This wheel evens out the pedalling on a magnetically braked trainer. It should store at least 15 J at 440 rpm and weigh no more than 4.5 kg.

Along its axis, from the middle plane, the fixed axle has shoulders at -19 and +19 mm. Nuts clamp the inner rings of two 6000 bearings, 10 x 26 x 8, against them. Side plates stand at -30 and +30 mm. A six-rib PJ belt, pitch 2.34 mm, runs at +20.5 mm from a 250 mm pulley, and must drive the wheel 6.5 to 8 times as fast. It pulls with up to 1,000 N.

An aluminium brake ring, 199 mm outside, 187 mm inside and 22 mm wide, will be bonded round the rim. It has to run true past magnets 2 mm away. Quantity: 10,000 a year, for indoor use.

Mass is worth most at the rim, so I use cast iron with a rim 22 mm wide between radii of 60 and 93.45 mm, on a 10 mm web. The rim alone is about 2.5 kg of some 3.6 kg, and the wheel stores nearly 19 J at 440 rpm. It is sand cast with a solid hub and turned from both sides. The rim is left 0.1 mm under the ring's bore, for the adhesive.

The belt's grooves are cut straight into the hub at 34 mm diameter, which gives 7.35:1 and saves a separate pulley. They lie around one bearing, so that bearing takes nearly all the belt's pull directly. Only 2 mm of iron is left between grooves and seat, so I go no smaller.

The seats' shoulders are 37.5 mm apart and the axle's 38 mm. One outer ring therefore keeps 0.5 mm of room, and tightening the nuts can't preload the bearings.

The model, in CadQuery:

```python
"""Flywheel."""

from math import radians, tan
import cadquery as cq

BELT_Y = 20.5
BELT_RIBS = 6
RIB_PITCH = 2.34
RIM_Y = (12.5, 28.5)
FLY_R = 99.5
FLY_W = 22
FLY_HUB = RIM_Y[1]
FLY_SEAT = 19
FLY_PULLEY_R = 17
RING_T = 6


def turned(*profile):
    """A body of revolution about z from corners (r, z)."""
    return cq.Workplane("XZ").polyline(profile).close().revolve(360, (0, 0), (0, 1))


GROOVES = [BELT_Y + RIB_PITCH * (k - (BELT_RIBS - 1) / 2) for k in range(BELT_RIBS)]
GROOVE_DEPTH, GROOVE_ROOT = 2, 0.6
GROOVE_FLANK = GROOVE_DEPTH * tan(radians(20))


def grooved(r):
    """The rim of a pulley for the PJ belt, as corners (r, z)."""
    root, mouth = GROOVE_ROOT / 2, GROOVE_ROOT / 2 + GROOVE_FLANK
    corners = [(r, RIM_Y[0])]
    for z in GROOVES:
        corners += [
            (r, z - mouth),
            (r - GROOVE_DEPTH, z - root),
            (r - GROOVE_DEPTH, z + root),
            (r, z + mouth),
        ]
    return corners + [(r, RIM_Y[1])]


FLY_RIM = [(FLY_R - RING_T - 0.05, -FLY_W / 2), (FLY_R - RING_T - 0.05, FLY_W / 2)]
FLY_DISH = [(60, FLY_W / 2), (58, 7), (54, 5), (26, 5), (22, 8)]
FLY_SEATS = (0.5 - FLY_SEAT, FLY_SEAT)

# seats for two 6000
result = turned(
    (12.995, -FLY_HUB),
    (20.5, -FLY_HUB),
    *[(r, -z) for r, z in FLY_DISH[::-1]],
    *FLY_RIM,
    *FLY_DISH,
    (21.5, RIM_Y[0]),
    *grooved(FLY_PULLEY_R),
    (12.995, FLY_HUB),
    (12.995, FLY_SEATS[1]),
    (10.5, FLY_SEATS[1]),
    (10.5, FLY_SEATS[0]),
    (12.995, FLY_SEATS[0]),
)
```
